- Closes the cable bay at the back of a robot arm's turret. Fitters remove it to reach clips and plugs.
- Datum: swing axis x = y = 0, x to the rear; the bay's flat top is the seat.
- Bay outline: rear rim an arc of 217 mm radius, side walls out to y = ±160, front wall from x = 46. The walls are 8 mm thick, so the side walls' inner faces stand at y = ±152.
- Fixings: M5 threads at (56, ±138) and (158, ±141).
- A motor 130 mm square stands on the axis and rises past the lid through a gap in the front wall, 140 mm wide.
- Load: an occasional hand or tool; the turret turns at up to 148°/s.
- Indoor dust and oil mist.
- 500 a year.

A flat seat and light loads need only a flat plate. It is laser-cut from 1.9 mm DC01 steel, its edges are broken because hands lift it, and it is painted.

The rear edge is an arc of 216.5 mm radius, half a millimetre inside the rim, so nothing overhangs as the turret turns. At the front a notch runs back to x = 70, which leaves 5 mm to the motor. Either side of the notch the lid reaches forward to x = 47 and covers the front wall.

Four plain 5.5 mm holes match the threads. There are no bends or welded parts.

The straight sides lie near y = ±150, just inside the side walls, so a slit of 1 to 2 mm remains there. The lid keeps out hands and large chips but does not seal against mist.

The model, in FreeCAD:

```python
"""Turret lid."""

import FreeCAD as App
import Part
from FreeCAD import Vector

CLEARANCE = {3: 3.4, 4: 4.5, 5: 5.5, 6: 6.6, 8: 9, 10: 11}
SHEET = 1.9
TUB_X = 46
TUB_R = 217
TUB_SIDE = 160
MOTOR_GAP = 70  # the tub's front wall ends so far from the middle
LID_BOSSES = [(56, -138), (56, 138), (158, -141), (158, 141)]


def rounded(points, radii, thickness):
    """A polygon plate with a radius at each corner."""
    corners = [Vector(u, v, 0) for u, v in points]
    plate = Part.Face(Part.makePolygon(corners + corners[:1])).extrude(Vector(0, 0, thickness))
    for (u, v), radius in zip(points, radii):
        if radius:
            middle = Vector(u, v, thickness / 2)
            edges = [e for e in plate.Edges if e.CenterOfMass.distanceToPoint(middle) < 0.01]
            plate = plate.makeFillet(radius, edges)
    return plate


def mirrored(points):
    return [*points, *[(u, -v) for u, v in points[::-1] if v]]


def lid(thickness):
    # the disc's seam is turned to -x, away from the lid's rim
    disc = Part.makeCylinder(TUB_R - 0.5, thickness).rotated(Vector(0, 0, 0), Vector(0, 0, 1), 180)
    outline = rounded(mirrored([(MOTOR_GAP, MOTOR_GAP), (TUB_X + 1, MOTOR_GAP + 4), (TUB_X + 1, TUB_SIDE - 10), (2 * TUB_R, TUB_SIDE - 6)]), [3, 3, 9, 0, 0, 9, 3, 3], thickness)
    holes = [Part.makeCylinder(CLEARANCE[5] / 2, thickness + 2, Vector(x, y, -1)) for x, y in LID_BOSSES]
    return disc.common(outline).cut(holes).removeSplitter()


thickness = SHEET

result = lid(thickness)
Part.show(result)
```
